- Closes the front of a driverless truck and carries its lights and stop button.
- Datum: middle plane (x), front face and floor (z).
- Outline in plan, shared with the covers above and below: flat to x 90, an arc R1000 through 13 degrees, straight on, then R70 into sides at x 392. The neighbours end at z 259 and begin at z 1178.
- Side fixing: M5 at 123 mm behind the front, z 330, 650 and 1100. Side covers hide everything from 98 mm back.
- Light lens from behind: a bar 38 wide, z 518 to 903, and a 48 mm disc at z 986. Its flange has 4.5 mm holes at x ±31, z 520, 680, 840 and 1000.
- Stop button, 22 mm type, at z 1140.
- Two plastic panels with M4 threads at x ±177, z 520, 760, 1020, and x ±327, z 330, 760, 1150.
- No drawing press. 300 a year.

The outline curves in plan only, so one flat sheet can take it. DC01, 1.5 mm thick, is laser cut with all its openings, and then the bow and the corners are rolled. No press tool is needed.

The cover runs from z 261 to 1176, which leaves a 2 mm joint at both ends. Its sides reach 140 mm back. The six fixing screws therefore sit under the side covers, and the front shows none.

The lens openings are 0.4 mm larger all round than the lens. Its flange hangs on flush-head studs clinched into eight 4 mm holes, which almost vanish under the paint.

The panels' M4 screws pass 5.5 mm holes from behind. That play takes up the scatter of formed plastic and some of its growth with heat. The button has a standard 22.5 mm hole. The upper and lower edges are broken; the upright ones stay covered.

CAD program (build123d, mm):

```python
"""Front cover. The floor is z 0; y points to the rear, and the front face lies at y -165."""

from math import cos, radians, sin, tan
from build123d import *

FRONT, HALF = -165, 392  # the cover's outer face: its front (y) and half its width
BACK = 197  # where the outline ends (y) unless told; this cover ends at COVER_BACK
FLAT, BOW_R, BOW, CORNER_R = 90, 1000, 13, 70  # in plan: a flat middle, a bow of 13 degrees, a round corner
SKIN_T = 1.5
COVER_Z = (261, 1176)
COVER_BACK, COVER_SCREWS = -25, [(-42, z) for z in (330, 650, 1100)]
BOSS_BOW = 5
BOSS_Z = ((520, 760, 1020), (330, 760, 1150))
BAR_W, BAR_Z, DOT_D, DOT_Z = 38, (518, 903), 48, 986  # blue light bar and round light
LENS_STUDS = [(x, z) for x in (-31, 31) for z in (520, 680, 840, 1000)]
STOP_Z = 1140
PANEL_HOLE = 22.5  # IEC 60947-5-1 mounting hole for 22 mm buttons and lamps
UP = (0, 0, 1)
SIDES, CUT = (-1, 1), Mode.SUBTRACT
FREE = {3: 3.4, 4: 4.5, 5: 5.5, 6: 6.6, 8: 9, 10: 11, 12: 13.5, 16: 17.5}  # ISO 273 clearance holes


def at(point, way=UP, x=None):
    """A place whose z points along way."""
    return Plane(point, x_dir=x, z_dir=way).location


def level(z):
    return Plane.XY.offset(z)


def across(y):
    """A sketch plane in x and z; its normal points to the front."""
    return Plane.XZ.offset(-y)


def both_ways(half):
    """The points of a right half, continued by their mirror image."""
    return [(-p[0], *p[1:]) for p in reversed(half)] + list(half)


def profile(plane, points):
    """A closed outline through (a, b) or (a, b, corner radius)."""
    corners, stops = [Vector(p[0], p[1]) for p in points], []
    for k, corner in enumerate(corners):
        r = points[k][2] if len(points[k]) > 2 else 0
        back, ahead = (corners[k - 1] - corner).normalized(), (corners[(k + 1) % len(corners)] - corner).normalized()
        half = radians(back.get_angle(ahead)) / 2
        stops.append([corner + back * (r / tan(half)), corner + (back + ahead).normalized() * (r / sin(half) - r), corner + ahead * (r / tan(half))] if r else [corner])
    with BuildSketch(plane) as sketch:
        with BuildLine():
            for before, stop in zip(stops[-1:] + stops, stops):
                if (stop[0] - before[-1]).length > 1e-6:
                    Line(before[-1], stop[0])
                if len(stop) == 3:
                    ThreePointArc(*stop)
        make_face()
    return sketch.sketch


def shifted(path, d):
    """An open path moved d to its left, its bends staying concentric."""
    ways = [Vector(b[0] - a[0], b[1] - a[1]).normalized() for a, b in zip(path, path[1:])]
    moved = []
    for p, come, go in zip(path, ways[:1] + ways, ways + ways[-1:]):
        step = Vector(-come.Y - go.Y, come.X + go.X) * (d / (1 + come.dot(go)))
        r = p[2] if len(p) > 2 else 0
        moved.append((p[0] + step.X, p[1] + step.Y, r and r - (d if come.cross(go).Z > 0 else -d)))
    return moved


def folded(plane, path, t):
    """The section of a bent sheet: path is one face, the metal lies t to its left."""
    return profile(plane, list(path) + shifted(path, t)[::-1])


def holes(plane, d, points, depth=None):
    with Locations(plane), Locations(*points):
        Hole(d / 2, depth)


BOW_X = FLAT + BOW_R * tan(radians(BOW / 2))
CORNER_Y = FRONT + (HALF - BOW_X) * tan(radians(BOW))


def plan(off=0, back=BACK):
    """The truck's outline seen from above, off outside the cover's outer face, from its left rear round to its right rear."""
    return shifted(both_ways([(BOW_X, FRONT, BOW_R), (HALF, CORNER_Y, CORNER_R), (HALF, back)]), -off)


def boss_places():
    """On the front cover's outer face, z outward: left side first."""
    spots = [(FLAT + BOW_R * sin(radians(a)) + run * cos(radians(a)), FRONT + BOW_R * (1 - cos(radians(a))) + run * sin(radians(a)), a) for a, run in ((BOSS_BOW, 0), (BOW, 12))]
    return [at((s * x, y, z), (s * sin(radians(a)), -cos(radians(a)), 0)) for s in SIDES for (x, y, a), zs in zip(spots, BOSS_Z) for z in zs]


def lens_faces(plane, gap=0):
    with BuildSketch(plane) as sketch:
        with Locations((0, sum(BAR_Z) / 2)):
            SlotOverall(BAR_Z[1] - BAR_Z[0] + 2 * gap, BAR_W + 2 * gap, rotation=90)
        with Locations((0, DOT_Z)):
            Circle(DOT_D / 2 + gap)
    return sketch.sketch


face = across(FRONT)
with BuildPart() as p:
    extrude(folded(level(COVER_Z[0]), plan(0, COVER_BACK), SKIN_T), COVER_Z[1] - COVER_Z[0])
    extrude(lens_faces(face, 0.4), -SKIN_T, mode=CUT)
    holes(face, PANEL_HOLE, [(0, STOP_Z)])
    holes(face, 4, LENS_STUDS)  # flush-head clinch studs
    holes(Plane.YZ, FREE[5], COVER_SCREWS)
    with Locations(*boss_places()):
        Hole(FREE[5] / 2, 2 * SKIN_T)

result = p.part
```
